We need the front of a server drive-bay blank. It gives finger and thumb a grip and houses a side latch. Datum: middle of the body's front face.

- Bay: 76.5 × 15.5 mm; reach at most 20 mm ahead.
- Body wall: 2.5 mm thick. Windows 4 mm wide at x −20.8 and 26.8, 1.3 to 3.75 mm above and below middle. Locating hole 2.4 mm at x −25.6, slot 3 × 2.4 mm at x 20.8, both 3.7 mm low.
- Foil screen, 0.05 mm, between them: its fingers need a 75 × 14 mm seat, 7 mm long. Its 3.65 mm tab at x 2.4 hooks down 5.1 mm ahead.
- Latch: 10.8 mm high, slides 5.5 mm right. Two 3 mm tips, 2.8 mm above and below middle, leave the left side 7.4 to 13.6 mm ahead and push back with 30 N. Button: x −16.2 to −8. Blade: 3.8 × 1.6 mm, 8.5 mm ahead, with a 5.5 mm spring seated at x 3.5. Arm from tips to button: 1.6 mm thick at middle height, reaching 6.6 mm ahead from x −25.8 to the button.

Pass a little air. V-0; 500,000 yearly.

The latch must go in from behind and the grip faces forward, so this is a PC-ABS V0 moulding that opens front to back. It also needs two slides: one from the left for the tips' windows, and one from above for the tab's window and the groove behind the middle pad's front. It is a hollow shell 76 × 15 mm with 1.8 mm skin, 18 mm deep.

Two pockets leave a middle pad to pinch against the button. Four snap hooks 1.4 mm thick stand behind the pockets, whose backs have openings through which the mould forms the barbs. Two 2.1 mm pilots reach further back than the hooks and enter first.

The neck steps in 0.5 mm to seat the screen's fingers, and a window in its roof takes the tab. Two closed windows in the left side guide the tips. Their rear edges are 1.2 mm thick, so 30 N on one 3 mm tip bears at 8.3 MPa.

A ramped fork seats the spring and guides the blade, and two ribs stop the button after 5.5 mm. Three 3.3 mm holes in the right pocket let air through.

The part in CadQuery (millimetres):

```python
"""Bezel."""

from math import copysign, radians, tan
import cadquery as cq

WIDTH, HEIGHT = 76, 15
DRAFT, FACE_DRAFT, SHUT_DRAFT = 0.5, 1, 3
PLAY, CLOSE_PLAY = 0.3, 0.2
WALL = 1.5
RIB = 1.2
INSIDE_R = 0.5
FRONT_T, FRONT_TOP = 2.5, 13.2  # the body's front wall: its thickness at the top of the thick part that the hooks catch, and that top's height over the body's underside
SKIN, EDGE_R, NECK_STEP = 1.8, 0.4, 0.5
FACE_AT, NOTCH_AT, SHOULDER_AT, POCKET_AT = 18, 12, 8, 6.5
LEFT_POCKET, RIGHT_POCKET, GRIP_X = (-27.6, -9), (16, 29.5), 14
LINE_INSET, LINE_W, LINE_DEPTH = 0.6, 0.4, 0.3
INLET_D, INLET_PITCH, INLET_X = 3.3, 4.4, 23
TAB_WINDOW = (4.9, 6.8)
SEAT_X, SEAT_L, SEAT_RAMP = 3.5, 7.5, 6.5  # fork whose ramps squeeze the spring onto its seat
STOP_H = 2  # ribs on roof and floor that stop the button
NECK_LEAD = 0.6  # chamfer that leads the shield's toes and tab onto the neck
GATE_X, GATE_FLAT = -12.5, 5  # sunk flat under the button, which keeps the gate off the sliding face
GATE_W, GATE_DEPTH, GATE_STUB = 3, 0.9, 0.4
INNER_AT, INNER_W, INNER_H = FACE_AT - SKIN, WIDTH - 2 * SKIN, HEIGHT - 2 * SKIN
BACK_AT = POCKET_AT - WALL
HOOK_XS, HOOK_W, HOOK_T, BARB = (-20.8, 26.8), 3.4, 1.4, 0.7
CATCH_Z, NOSE, NOSE_L = 3.7, 25, 2.5  # the arms' outer faces at the barbs, and the noses' slant and length
CATCH_PLAY, WEDGE = 0.15, 0.2  # room for the barbs to click, which a wedge at their roots takes up
PASSAGE_H = 1.1  # opening through which the mould reaches each barb
PILOTS = [(-25.6, -CATCH_Z), (20.8, -CATCH_Z)]
PILOT_D = 2.1
PILOT_Y, PILOT_LEAD, PILOT_RIB = 7.5, 0.5, 2.5
STROKE = 5.5  # draws the tips 1 inside the bezel, and leaves them in their windows
SWING = 15  # the latch is hooked into those windows at this angle and swung down
TIP_OUT, TIP_AT, TIP_LAND, TIP_H, TIP_Z, RAMP = 4.5, 13.6, 0.3, 3, 2.8, 38
ARM_T = 1.6
BUTTON_X = -15.2
RIDGE = 1
BUTTON_END = -8  # inside the middle pad
BLADE_W = 3.8
BLADE_AT = 8.5
HEEL_X = CLOSE_PLAY / 2 - WIDTH / 2  # the ramp starts inside the bezel's side
HEEL_AT = TIP_AT - TIP_LAND - (TIP_OUT + WIDTH / 2 + HEEL_X) / tan(radians(RAMP))
LEFT_WELL = (LEFT_POCKET[0] + (FACE_AT - NOTCH_AT) * tan(radians(SHUT_DRAFT)), BUTTON_X - RIDGE - PLAY)
RIGHT_WELL = (RIGHT_POCKET[0] + PLAY, RIGHT_POCKET[1] - (FACE_AT - NOTCH_AT) * tan(radians(FACE_DRAFT)))
POST_X, STOP_X = -INNER_W / 2, BUTTON_END + STROKE
FOIL = 0.05
FINGER_PITCH = 4.75
SLIT_W = 1.1
TAB_X, TAB_W = FINGER_PITCH / 2, FINGER_PITCH - SLIT_W


def ahead(at):
    """The upright plane so far ahead of the body's front face."""
    return cq.Workplane("XZ", origin=(0, -at, 0))


def block(xs, height, start, end, angle, z=0):
    """A drafted rectangle between two x, run from one upright plane to another."""
    width, depth = xs[1] - xs[0], abs(end - start)
    lean = depth * tan(radians(angle))
    # the wedge runs along its plane's y, from start to end
    plane = cq.Plane(origin=(sum(xs) / 2, -start, z), xDir=(1, 0, 0), normal=(0, 0, copysign(1, start - end)))
    return cq.Workplane(plane).wedge(width, depth, height, lean, lean, width - lean, height - lean,
                                     centered=(True, False, True))


def bezel_notches():
    """The gaps between the three pads."""
    return (block(LEFT_POCKET, 2 * HEIGHT, FACE_AT, NOTCH_AT, SHUT_DRAFT)
            .union(block(RIGHT_POCKET, 2 * HEIGHT, FACE_AT, NOTCH_AT, FACE_DRAFT)))


def bezel_wells():
    """The finger pockets' ends, between roof and floor."""
    return (block(LEFT_WELL, INNER_H, NOTCH_AT, POCKET_AT, SHUT_DRAFT)
            .union(block(RIGHT_WELL, INNER_H, NOTCH_AT, POCKET_AT, FACE_DRAFT)))


def bezel_room():
    """The hollow that opens to the rear."""
    room = block((-INNER_W / 2, INNER_W / 2), INNER_H, INNER_AT, FOIL, -DRAFT)
    return room.edges("not >Y").fillet(INSIDE_R)


def tip_windows():
    # Two windows in the left wall; their front edges flare so that the latch swings in
    front, rear, out = -TIP_AT - PLAY, CLOSE_PLAY - HEEL_AT, -WIDTH / 2 - TIP_OUT
    window = (
        cq.Workplane("XY")
        .polyline([(out, front - (POST_X - out) * tan(radians(SWING))), (POST_X, front), (POST_X + WALL, front),
                   (POST_X + WALL, rear), (out, rear)])
        .close()
        .extrude(TIP_H / 2 + PLAY, both=True)
    )
    return window.translate((0, 0, TIP_Z)).union(window.translate((0, 0, -TIP_Z)))


def tab_window():
    """The window in the neck's roof that the shield's tab catches in."""
    return (
        cq.Workplane("XY", origin=(TAB_X, -sum(TAB_WINDOW) / 2, HEIGHT / 2))
        .rect(TAB_W + 2 * PLAY, TAB_WINDOW[1] - TAB_WINDOW[0])
        .extrude(-SKIN, taper=DRAFT)
    )


def grip_groove():
    """The groove that leaves a finger ridge on the middle pad."""
    return (
        cq.Workplane("XY", origin=((GRIP_X + RIGHT_WELL[0]) / 2, -(INNER_AT + NOTCH_AT) / 2, HEIGHT / 2))
        .rect(RIGHT_WELL[0] - GRIP_X, INNER_AT - NOTCH_AT)
        .extrude(-HEIGHT, taper=DRAFT)
    )


def catch_y(side):
    """Where the upper (1) or lower (-1) barbs lie, behind the drafted front wall."""
    return FRONT_T + (FRONT_TOP - HEIGHT / 2 - side * CATCH_Z) * tan(radians(DRAFT)) + CATCH_PLAY


def hook(x, side):
    # A tapered bar with a slanted nose; its passage leaves the arm and the square barb
    xs, z, catch = (x - HOOK_W / 2, x + HOOK_W / 2), side * (CATCH_Z + (BARB - HOOK_T) / 2), catch_y(side)
    top, end = CATCH_Z + BARB, catch + NOSE_L
    slant = (
        cq.Workplane("YZ", origin=(x, 0, 0))
        .polyline([(catch + PLAY, side * top), (end, side * top),
                   (end, side * (top - (NOSE_L - PLAY) * tan(radians(NOSE))))])
        .close()
        .extrude(HOOK_W, both=True)
    )
    return (
        block(xs, HOOK_T + BARB, -catch, BACK_AT + PLAY, -SHUT_DRAFT, z)
        .union(block(xs, HOOK_T + BARB, -catch, -catch - NOSE_L, SHUT_DRAFT, z))
        .cut(slant)
    )


def hook_passages():
    # The openings from the pockets to the barbs; their chamfers leave the wedges
    half = (HOOK_W + CLOSE_PLAY) / 2
    passages = cq.Workplane("XY")
    for side in (1, -1):
        for x in HOOK_XS:
            passages = passages.union(block((x - half, x + half), PASSAGE_H, -catch_y(side), POCKET_AT, -SHUT_DRAFT,
                                            side * (CATCH_Z + PASSAGE_H / 2)))
    return passages.edges("|X").filter(lambda e: abs(abs(e.Center().z) - CATCH_Z) < WEDGE).chamfer(WEDGE)


def spring_fork():
    # Two ramped ribs, above and below the latch's blade, and the web that it slides on
    gap = ARM_T + 2 * PLAY
    fork = block((SEAT_X + PLAY, SEAT_X + PLAY + RIB), gap + RIB, INNER_AT, BLADE_AT + BLADE_W / 2 + PLAY, DRAFT)
    for side in (1, -1):
        rib = block((SEAT_X, SEAT_X + SEAT_L), RIB, INNER_AT, FOIL + PLAY, DRAFT, side * (gap + RIB) / 2)
        fork = fork.union(rib.faces(">Y").edges("<X").chamfer(SEAT_RAMP))
    return fork


rooted = INNER_H + SKIN  # inner walls stand in roof and floor
pads = [(-WIDTH / 2, LEFT_POCKET[0]), (LEFT_POCKET[1], RIGHT_POCKET[0]), (RIGHT_POCKET[1], WIDTH / 2)]
gate_flat = (GATE_X - GATE_FLAT / 2, GATE_X + GATE_FLAT / 2)

bezel = block((-WIDTH / 2, WIDTH / 2), HEIGHT, SHOULDER_AT, FACE_AT, DRAFT).cut(bezel_notches())
# the pads' front edges and the bezel's four outer corners
bezel = (
    bezel.edges()
    .filter(lambda e: e.Center().y < EDGE_R - FACE_AT
            or (e.Center().y < -NOTCH_AT and abs(e.Center().x) > INNER_W / 2))
    .fillet(EDGE_R)
)
bezel = bezel.union(
    block((NECK_STEP - WIDTH / 2, WIDTH / 2 - NECK_STEP), HEIGHT - 2 * NECK_STEP, SHOULDER_AT, FOIL, DRAFT))  # neck
bezel = bezel.faces(">Y").edges().chamfer(NECK_LEAD)
bezel = bezel.cut(bezel_room())

bezel = (
    bezel
    .union(block((RIGHT_WELL[0] - RIB, RIGHT_POCKET[1] + RIB), rooted, INNER_AT, BACK_AT, DRAFT))  # right pocket's walls
    .union(block((GRIP_X - RIB, RIGHT_POCKET[0]), rooted, INNER_AT, NOTCH_AT - RIB, DRAFT))  # groove's wall
    .union(block(LEFT_WELL, rooted, NOTCH_AT, BACK_AT, SHUT_DRAFT))  # left pocket's roof and floor
    .cut(block(LEFT_POCKET, ARM_T + 2 * PLAY, POCKET_AT, BACK_AT, -SHUT_DRAFT))  # gap for the latch's arm
)
for opening in (bezel_notches(), bezel_wells(), tip_windows(), tab_window(), grip_groove()):
    bezel = bezel.cut(opening)
bezel = bezel.cut(block(gate_flat, 2 * NECK_STEP, SHOULDER_AT, NOTCH_AT, -DRAFT, -HEIGHT / 2))
bezel = bezel.union(  # the gate's stub at the longest
    cq.Workplane("XY", origin=(GATE_X, -SHOULDER_AT - GATE_DEPTH / 2, NECK_STEP - HEIGHT / 2))
    .box(GATE_W, GATE_DEPTH, 2 * GATE_STUB)
)
bezel = bezel.cut(  # air inlets
    ahead(POCKET_AT).center(INLET_X, 0).rarray(INLET_PITCH, 1, 3, 1).circle(INLET_D / 2).extrude(-WALL)
)

bezel = bezel.union(spring_fork())
for side in (1, -1):  # inner stop, in line with the finger
    bezel = bezel.union(block((STOP_X, STOP_X + RIB), STOP_H + SKIN / 2, INNER_AT, BLADE_AT, DRAFT,
                              side * (INNER_H - STOP_H + SKIN / 2) / 2))

for x in HOOK_XS:
    for side in (1, -1):
        bezel = bezel.union(hook(x, side))
bezel = bezel.cut(hook_passages())
bezel = bezel.union(  # pilots, which enter ahead of the hooks
    ahead(-PILOT_Y)
    .pushPoints(PILOTS)
    .circle(PILOT_D / 2)
    .extrude(BACK_AT + PILOT_Y, taper=-DRAFT)
    .faces(">Y")
    .edges()
    .chamfer(PILOT_LEAD)
)
for x, z in PILOTS:  # ribs that tie them to the floor
    bezel = bezel.union(block((x - RIB / 2, x + RIB / 2), PILOT_RIB, BACK_AT, FOIL, DRAFT, z - PILOT_RIB / 2))

for x0, x1 in pads:  # outline on each pad
    w, h = x1 - x0 - 2 * LINE_INSET, HEIGHT - 2 * LINE_INSET
    line = (
        cq.Sketch()
        .rect(w, h)
        .vertices()
        .fillet(LINE_W)
        .reset()
        .rect(w - 2 * LINE_W, h - 2 * LINE_W, mode="s")
    )
    bezel = bezel.cut(ahead(FACE_AT).center((x0 + x1) / 2, 0).placeSketch(line).extrude(-LINE_DEPTH))

result = bezel
```
